A spraying drone of 27 kg lands on two level runners, one under each pair of legs. Design the runner's bar.

From the middle of the bar:
- Leg fittings at 71 mm to either side, each bored 20.1 mm for the bar to slide through, with one M4 bolt that crosses it level.
- Foam ground pads, 152 mm long, pushed on from each end. Their inner ends lie 108 mm out, and their bores are 145 mm deep and 19.6 mm wide.

A level landing at 1.5 m/s on ground that grips bends the bar upright with an estimated 90 N m beside the legs. It must spring back. Keep it light. It meets mud, wet crops and fertiliser. Production takes 1,200 a year.

Fittings and pads call for a straight 20 mm bar, and low mass for a tube. The pads' bores end 108 + 145 = 253 mm out, so the tube is 506 mm long and fills them.

The landing decides wall and alloy. With a 1 mm wall the section modulus is 270 mm³, and 90,000 / 270 = 333 MPa. A 6061-T6 tube would stay bent at that stress. 7075-T6 yields at about 480 MPa and springs back, with a margin of 1.4. The load is an estimate, so a drop test has to confirm it.

The bolt holes, 4.2 mm at 71 mm from the middle, go through level. They lie on the neutral axis of upright bending, where they take little strength from the most loaded region.

The tube is sawn and drilled in a jig, which keeps both holes in line with the leg fittings, and anodised against mud and fertiliser.

The model, in FreeCAD:

```python
"""Skid."""

import math
import FreeCAD as App
import Part
from FreeCAD import Vector


def tan(degrees):
    return math.tan(math.radians(degrees))


ALONG_X = Vector(1, 0, 0)
STAR = 123  # from the drone's centre to each tube of its hub frame; the legs stand where these tubes cross
CROSSING = STAR * tan(30)  # from the middle of the bar to each leg fitting
LEG_D = 20
SKID_WALL = 1
FOAM_L = 152
FOAM_AT = 108
FOAM_END = 7
SKID_HALF = FOAM_AT + FOAM_L - FOAM_END
SKID_HOLES = [Part.makeCylinder(4.2 / 2, LEG_D + 2, Vector(-LEG_D / 2 - 1, y, 0), ALONG_X) for y in (-CROSSING, CROSSING)]  # level, on the neutral axis of upright bending

d = LEG_D
wall = SKID_WALL
length = 2 * SKID_HALF
start = Vector(0, -SKID_HALF, 0)
along = Vector(0, 1, 0)
holes = SKID_HOLES

piece = Part.makeCylinder(d / 2, length, start, along)
piece = piece.cut(Part.makeCylinder(d / 2 - wall, length, start, along))
for h in holes:
    piece = piece.cut(h)

result = piece.removeSplitter()
Part.show(result)
```
